Backbone of a robot's telescoping leg: it hangs on the hip's output and guides the slide. Origin: hip axis, at the output's face; x away from the hip, z up. Slide parts mount on plane x = 8.
- Output: 50 mm spigot, 2 high; six M6 on 36; 5 mm dowels at y ±18.
- Carriages: M3, 25 × 20 pattern, at y 0, z −334 and −204.
- Rack: 271 long, four M4 at 75 pitch, centre y 24, z −251, with a 5 mm dowel there.
- Screw's lower block: M5 at y −34 and −69, z −322 and −301; 5 mm dowels at y −45 and −58, z −312.
- Upper block: M4 at y −35 and −61, z 14 and 32; 5 mm dowels at y −42 and −54, z 26.
- Two circuit boards, hip side: 76 × 42 holes, centres y −24, z −148 and −88.
- Tapped in the edges, at x 4: M4 for the cover at y −76, z −80, −32 and 50; M4 for the motor's plate at y −46, z −330; M3 for a cable clip at y 36, z −376.
- To be cleared: the slide's moving bar, from x 24, its 15 mm rail at y 0, from x 14, and its bracket for the screw's nut at y −30 to −69, from x 12; on the hip side the hip's housing, 100 across, and the slide's motor, 60 square at y −44, z −330 to −202.
- Swing ±30°, ended against the hip's fixed lug: 12 wide, 54 to 66 above the axis.
- Loads: hip 176 N m, screw 2,600 N, foot 100 N sideways.
- 20 a year.

Sideways bending decides this shape. A bare plate 112 wide and 8 thick has a second moment of only 4,800 mm⁴. One flange 6 thick and 32 deep has 16,400 by itself. So the 8 mm plate gets flanges 32 deep on the hip side, along both edges, and ribs 14 high on the slide side, beside the carriages.

Those ribs grow into a pad round the hip's six M6 screws, where 176 N m enters. A channel through the pad lets the slide's rail pass. The two dowels at the hip clock the leg, and further dowels take the thrust of rack and screw.

Two blocks for the swing's end stand on the hip side, each with room for a 3 mm rubber pad. At 60 mm from the axis, 176 N m is 2.9 kN, or 20 MPa in shear over 12 × 12 mm.

All this is 54 mm deep and comes out of 60 mm 7075-T6 plate. Much of it becomes chips, but 20 a year pay for no die, and 7075 doesn't weld well. Windows between the mountings save weight.

The part in CadQuery (millimetres):

```python
"""Spine B. Here the hip's axis is at y 0, z 580, and the output's face at x -5. The part is drawn with y reversed and mirrored at the end."""

import math
import cadquery as cq

CORNER_X = 267
HIP_Z, HIP_SWING = 580, 30
PITCH = {3: 0.5, 4: 0.7, 5: 0.8, 6: 1}
CLEAR = {3: 3.4, 4: 4.5, 5: 5.5, 6: 6.6}
SINK = {3: 6, 4: 8, 5: 10, 6: 11}
LEAD_IN = 0.5
DOWEL_SEAT = 4.98
DOWEL_HOLE = 5.03
BEAM_OUT = 152
SERVO_HOLES = (76, 42)
LEG_BOARD_Y = 24
LEG_BOARD_Z = (432, 492)
HIP_X = BEAM_OUT - CORNER_X
ROLLER_Z = 89
ROLLER_BORE = 50
ROLLER_T = 13
RETAINER_Z = ROLLER_Z + ROLLER_T
RETAINER_LOW = RETAINER_Z - 2
STOP_LUG, STOP_R, STOP_BLOCK, STOP_PAD = 12, (54, 66), 12, 3
OUTPUT_Z = 110
OUTPUT_PILOT = 2
OUTPUT_PCD = 36
COVER_BACK = 78
COVER_WALL = 2
COVER_SCREW_Z = (500, 548, 630)
SPINE_IN = HIP_X + OUTPUT_Z
SPINE_T = 8
SPINE_OUT = SPINE_IN + SPINE_T
SPINE_X = SPINE_IN + SPINE_T / 2
SPINE_BACK = COVER_BACK - COVER_WALL
SPINE_CARRIAGES = (246, 376)
CARRIAGE_HOLES = (20, 25)
CARRIAGE_GRIP = 4.6
MODULE = 1.25
PINION_Y = -24
PINION_Z = 451
TOOTH_PITCH = MODULE * math.pi
RACK_SCREWS = (-112.5, -37.5, 37.5, 112.5)
RACK_GRIP = 6
RACK_OFFSET = 31 * TOOTH_PITCH
SCREW_AT = (31.5, 48)
NUT_Z = 566
NUT_FLANGE = 10
BUFFER_T = 6
BLOCK_Z = 250
BLOCK_SCREWS = [(y, z) for y in (34, 69) for z in (258, 279)]
BLOCK_DOWELS = [(45, 268), (58, 268)]
TOP_BLOCK_Z = NUT_Z + NUT_FLANGE + BUFFER_T
TOP_BLOCK_HOLES = 26
TOP_SCREW_Z = (12, 30)
TOP_DOWEL_Z = 24
TOP_DOWEL_PITCH = 12
PLATE_SCREW = (SPINE_X, 46)
SPINE_FRONT = -36
SPINE_CLIP_Z = 204
SPINE_RIB_H, SPINE_RIB_Y, SPINE_RIB_LOW, SPINE_PAD_Z, SPINE_BACK_RIB, CHANNEL_W, CHANNEL_X = 14, (-32, 24, 27.5), 260, (520, 605), ((72, SPINE_BACK), (290, 600)), 18, 8
SPINE_FLANGE_H, SPINE_FLANGES = 32, [((SPINE_FRONT, -30), (260, 536)), ((72, SPINE_BACK), (395, 600))]


def ring(pcd, count):
    """Points on a bolt circle."""
    angles = [2 * math.pi * k / count for k in range(count)]
    return [(pcd / 2 * math.cos(a), pcd / 2 * math.sin(a)) for a in angles]


def corners(size, centre=(0, 0)):
    return [(centre[0] + i * size[0] / 2, centre[1] + j * size[1] / 2) for i in (-1, 1) for j in (-1, 1)]


def block(xs, ys, zs):
    size = [abs(b - a) for a, b in (xs, ys, zs)]
    return cq.Workplane("XY").box(*size, centered=False).translate((min(xs), min(ys), min(zs)))


def window(xs, ys, zs, radius):
    return block(xs, ys, zs).edges("|X").fillet(radius)


def drill(body, start, points, d, depth):
    """Holes from the workplane start, along its normal."""
    return body.cut(start.pushPoints(points).circle(d / 2).extrude(depth))


def tap(body, start, points, m, depth):
    """Blind tapped holes: the thread at its major diameter, and the core hole two pitches deeper."""
    body = drill(body, start, points, m, depth)
    return drill(body, start, points, m - PITCH[m], depth + 2 * PITCH[m])


def counterbore(body, start, points, m, through, grip):
    """Holes for socket head screws that leave the length grip under the head."""
    body = drill(body, start, points, CLEAR[m], through)
    return drill(body, start, points, SINK[m], through - grip)


def top_block_holes(pitch, height):
    return [(SCREW_AT[1] + s * pitch / 2, TOP_BLOCK_Z + height) for s in (-1, 1)]


head, pad_top, near = -55, SPINE_PAD_Z[1], STOP_LUG / 2 + STOP_PAD
deep = SPINE_T + SPINE_RIB_H
plate_x = (SPINE_IN, SPINE_OUT)
rib_x = (SPINE_OUT, SPINE_OUT + SPINE_RIB_H)
inner = cq.Workplane("YZ", origin=(SPINE_IN, 0, 0))

spine = (
    inner.polyline([
        (SPINE_FRONT, 193), (19, 193), (19, BLOCK_Z), (SPINE_BACK, BLOCK_Z), (SPINE_BACK, 645),
        (head + 9, 645), (head, 636), (head, pad_top + 8), (SPINE_FRONT, pad_top - 11),
    ])
    .close()
    .extrude(SPINE_T)
    .edges("|X and (<Z or >Z or <Y)").fillet(4)
    .edges(cq.selectors.NearestToPointSelector((SPINE_X, 19, BLOCK_Z))).fillet(8.5)
    .edges(cq.selectors.NearestToPointSelector((SPINE_X, SPINE_FRONT, pad_top - 11))).fillet(8.5)
)

# two ribs that grow into a pad round the hip's screws
ribs = (
    block(rib_x, (SPINE_FRONT, SPINE_RIB_Y[2]), (SPINE_RIB_LOW, pad_top))
    .cut(window(rib_x, SPINE_RIB_Y[:2], (SPINE_RIB_LOW - 10, SPINE_PAD_Z[0]), 8.5))
    .cut(block((CHANNEL_X, rib_x[1]), (-CHANNEL_W / 2, CHANNEL_W / 2), SPINE_PAD_Z))  # way of the rail
)
spine = spine.union(ribs).union(block(rib_x, *SPINE_BACK_RIB))
for ys, zs in SPINE_FLANGES:
    spine = spine.union(block((SPINE_IN - SPINE_FLANGE_H, SPINE_IN), ys, zs))

for s in (-1, 1):  # stops of the swing
    stop = block(
        (SPINE_IN + RETAINER_LOW - OUTPUT_Z, SPINE_IN),
        (s * near, s * (near + STOP_BLOCK)),
        (HIP_Z + STOP_R[0], HIP_Z + STOP_R[1]),
    )
    spine = spine.union(stop.rotate((0, 0, HIP_Z), (1, 0, HIP_Z), -s * HIP_SWING))

for ys, zs in (((30, 66), (296, 398)), ((-12, 14), (274, 348)), ((-8, 19), (400, 470)), ((33, 56), (410, 520))):
    spine = spine.cut(window(plate_x, ys, zs, 8.5))

leg_board = [p for z in LEG_BOARD_Z for p in corners(SERVO_HOLES, (LEG_BOARD_Y, z))]
spine = drill(spine, inner, leg_board, 3, SPINE_T)

# the output's seat, a bore with a lead-in
spine = drill(spine, inner, [(0, HIP_Z)], ROLLER_BORE, OUTPUT_PILOT)
spine = spine.cut(cq.Workplane(obj=cq.Solid.makeCone(
    ROLLER_BORE / 2 + LEAD_IN, ROLLER_BORE / 2, LEAD_IN,
    cq.Vector(SPINE_IN, 0, HIP_Z), cq.Vector(1, 0, 0),
)))

hip_dowels = [(s * OUTPUT_PCD / 2, HIP_Z) for s in (-1, 1)]
rack_z = PINION_Z - RACK_OFFSET
spine = drill(spine, inner, hip_dowels + BLOCK_DOWELS, DOWEL_HOLE, deep)
spine = drill(spine, inner, [(PINION_Y, rack_z), *top_block_holes(TOP_DOWEL_PITCH, TOP_DOWEL_Z)], DOWEL_SEAT, SPINE_T)

hip_face = cq.Workplane("ZY", origin=(rib_x[1], 0, HIP_Z))
carriage_screws = [(y, z) for h in SPINE_CARRIAGES for z, y in corners(CARRIAGE_HOLES, (h, 0))]
rack_screws = [(PINION_Y, rack_z + s) for s in RACK_SCREWS]
spine = counterbore(spine, hip_face, ring(OUTPUT_PCD, 6), 6, deep, SPINE_T - 1.5)
spine = counterbore(spine, inner, carriage_screws, 3, SPINE_T, CARRIAGE_GRIP)
spine = counterbore(spine, inner, rack_screws, 4, SPINE_T, RACK_GRIP)
spine = counterbore(spine, inner, BLOCK_SCREWS, 5, SPINE_T, 3)
spine = drill(spine, inner, [p for z in TOP_SCREW_Z for p in top_block_holes(TOP_BLOCK_HOLES, z)], 4, SPINE_T)

back = cq.Workplane("XZ", origin=(SPINE_X, SPINE_BACK, 0))
spine = tap(spine, back, [(0, z) for z in COVER_SCREW_Z], 4, 9.5)
spine = tap(spine, cq.Workplane("XY", origin=(*PLATE_SCREW, BLOCK_Z)), [(0, 0)], 4, 11.5)
spine = tap(spine, cq.Workplane("ZX", origin=(SPINE_X, SPINE_FRONT, SPINE_CLIP_Z)), [(0, 0)], 3, 8)

result = spine.mirror("XZ")
```
